A tilting camera unit in a toy rover hangs between two supports, and this is the right-hand one, made 30,000 times a year. From the ground under the rover's middle (x forward, y up, z right, in mm), the unit's 4.4 mm journal turns at (50, 58) from z 24.4 to 27, and its body fills a 20 mm radius below that axis out to z 20.5; the left support sends over a 5.4 mm post at (51, 32), ending at z 0, with a 1.3 mm key on its underside and a hole for a 2.6 mm screw. The rover's floor has two sockets, 5.55 mm across and 2 deep, at x 46 and 60, z 25.6, bottoming at y 18.5, with 2.6 mm screws rising 6 mm from them; a gearbox boss stands at z 30, and in a fall the unit pushes sideways with about 22 N.

If the two supports spread, the journals spring out, so this one must be tied to its partner as well as to the floor. A hollow post reaches across below the camera, outside its 20 mm radius, and takes the partner's post in a 2.5 mm deep socket. A slot for the key stops the two from twisting. The screw goes in from the right, down the post's well, onto a 2 mm seat.

It is one ABS injection moulding. The plate is 2 mm thick with a 4.6 mm bearing hole. Two ribs, 2.6 mm high, nearly quadruple its stiffness, and they end at z 29.2, just clear of the gearbox.

In a fall, 22 N acts about 22 mm above the post. On a section modulus of 14 mm³ that is 35 N/mm², close to ABS's limit but only momentary.

Two round feet, 5.4 mm across, drop into the floor's sockets, with 2.1 mm holes for the screws.

The part in CadQuery (millimetres):

```python
"""Tilt cheek. The right bearing of the camera; x forward, y up, z to the right. Its post is screwed to the left support's, so the journals can't spring out."""

import math
import cadquery as cq

FINE_DRAFT = 0.6
PILOT, CLEAR, BOSS, WELL, WELL_WALL, SEAT_T = 2.1, 2.9, 5.4, 5.6, 1.4, 2
LEAD_IN = 0.3  # on bores, keys and sockets
PAD_Z = 18.5
FOOT_TOP = 27
TILT_X = 50
TILT_Z = 58
JOURNAL = 4.4
CHEEK_Y = 24.6
CHEEK_T = 2
CHEEK_FEET = (46, 60)
TIE_SOCKET = 2.5
TIE_KEY = 1.3
TIE_AT = (51, 32)
CHEEK_RIBS = (45.5, 55.5)
CHEEK_RIB = (1.3, 2.6)


def slope(angle):
    return math.tan(math.radians(angle))


CHEEK_MID = CHEEK_Y + CHEEK_T / 2


def post(spot, d, root, tip, draft=FINE_DRAFT):
    """A boss or cored hole along z: d across at the tip, wider by its draft at the root."""
    high = abs(tip - root)
    way = cq.Vector(0, 0, 1 if tip > root else -1)
    return cq.Workplane(obj=cq.Solid.makeCone(d / 2 + high * slope(draft), d / 2, high, cq.Vector(*spot, root), way))


def block(x0, x1, y0, y1, root, tip, draft=FINE_DRAFT):
    """A rib or pocket up along z: the sizes hold at its tip, and it is wider by its draft at the root."""
    high = tip - root
    grow = high * slope(draft)
    return (
        cq.Workplane("XY", origin=((x0 + x1) / 2, (y0 + y1) / 2, root))
        .rect(x1 - x0 + 2 * grow, y1 - y0 + 2 * grow)
        .extrude(high, taper=draft)
    )


low = FOOT_TOP - 2
cheek = (
    cq.Workplane("XY", origin=(0, 0, CHEEK_Y))
    .polyline([
        (CHEEK_FEET[0] - 4, low),
        (CHEEK_FEET[1] + 1.5, low),
        (TILT_X + 6.5, TILT_Z + 6),
        (TILT_X - 6.5, TILT_Z + 6),
    ])
    .close()
    .extrude(CHEEK_T)
    .edges("|Z").edges(">Y").fillet(5)
    .faces(">Z").workplane(origin=(TILT_X, TILT_Z, 0))
    .hole(JOURNAL + 0.2)
)

thick, high = CHEEK_RIB
for x in CHEEK_RIBS:
    cheek = cheek.union(
        block(x - thick / 2, x + thick / 2, FOOT_TOP - 1, TILT_Z, CHEEK_Y + CHEEK_T, CHEEK_Y + CHEEK_T + high)
    )

key = TIE_KEY / 2 + 0.06
cheek = (
    cheek.union(post(TIE_AT, WELL + 2 * WELL_WALL, CHEEK_Y, -TIE_SOCKET))
    .cut(post(TIE_AT, BOSS + 0.15, -TIE_SOCKET, 0))  # the left support's post and its key enter this socket
    .cut(post(TIE_AT, BOSS + 0.2, -TIE_SOCKET, -TIE_SOCKET + LEAD_IN, 45))
    .cut(block(TIE_AT[0] - key, TIE_AT[0] + key, TIE_AT[1] - BOSS, TIE_AT[1], -TIE_SOCKET, 0, draft=2))
    .cut(post(TIE_AT, WELL, CHEEK_Y + CHEEK_T, SEAT_T))
    .cut(cq.Workplane("XY").center(*TIE_AT).circle(CLEAR / 2).extrude(SEAT_T))
)

places = [(x, CHEEK_MID) for x in CHEEK_FEET]
feet = cq.Workplane("XZ", origin=(0, FOOT_TOP, 0)).pushPoints(places).circle(BOSS / 2).extrude(FOOT_TOP - PAD_Z)
# The holes for the screws that come up through the rover's floor.
foot_pins = (
    cq.Workplane("XZ", origin=(0, FOOT_TOP - 1.4, 0))
    .pushPoints(places)
    .circle(PILOT / 2)
    .extrude(FOOT_TOP - PAD_Z)
)
cheek = cheek.union(feet).cut(foot_pins)

result = cheek
```
